A therapy robot's plastic base plate lies flat on a compact-laminate table and is bolted down from underneath. Each bolt needs a thread in the plate that does not leave the plastic squeezed.

- Plate: 12 mm thick, with a Ø10 mm hole right through.
- Bolt: M6, coming up through the table on the hole's axis, 9 to 14 mm above the table's surface.
- Side load from the robot: up to 100 N at each bolt.
- Room above the plate: Ø16 mm and 8 mm high.
- The bolts are undone whenever the robot changes tables.
- Indoors, wiped with mild cleaner.
- Four per robot, 80 a year.

The bolt's pull must end in metal that stands on the table. I turn a flanged bush from 6061 aluminium and tap it M6 right through, 13.9 mm of thread.

The body is Ø9.9, which leaves 0.05 mm all round for adhesive in the plate's hole. The Ø14 × 2 flange lies on top of the plate. The foot ends 0.1 mm above the plate's underside. As the bolt tightens, the flange first nips the plate by that 0.1 mm. Then the foot meets the table and takes the rest of the pull.

A side load of 100 N on 10 × 12 mm of plastic is only 0.8 MPa. The foot has a 0.4 mm chamfer to enter the hole. Anodising protects the outside, with the thread masked.

The part in OpenSCAD (millimetres):

```openscad
// Table bush.

$fn = 96;

LEAD_IN = 0.4;
GLUE_GAP = 0.05;
PLATE_T = 12;
FLOOR = PLATE_T;
TABLE_BUSH_D = 10;
TABLE_BUSH_FLANGE = [14, 2];
TABLE_BUSH_NIP = 0.1;  // its flange nips the plate, and then its foot stands on the table

// A half section of (diameter, z) points, revolved about z.
module turned(profile) {
    rotate_extrude()
        polygon([for (p = profile) [p[0] / 2, p[1]]]);
}

function table_bush_outline() =
    let (d = TABLE_BUSH_D - 2 * GLUE_GAP, flange = TABLE_BUSH_FLANGE[0], t = TABLE_BUSH_FLANGE[1])
    [
        [d - 2 * LEAD_IN, TABLE_BUSH_NIP],
        [d, TABLE_BUSH_NIP + LEAD_IN],
        [d, FLOOR],
        [flange, FLOOR],
        [flange, FLOOR + t]
    ];

outline = table_bush_outline();
turned([[6, outline[0][1]], each outline, [6, outline[len(outline) - 1][1]]]);  // M6
```
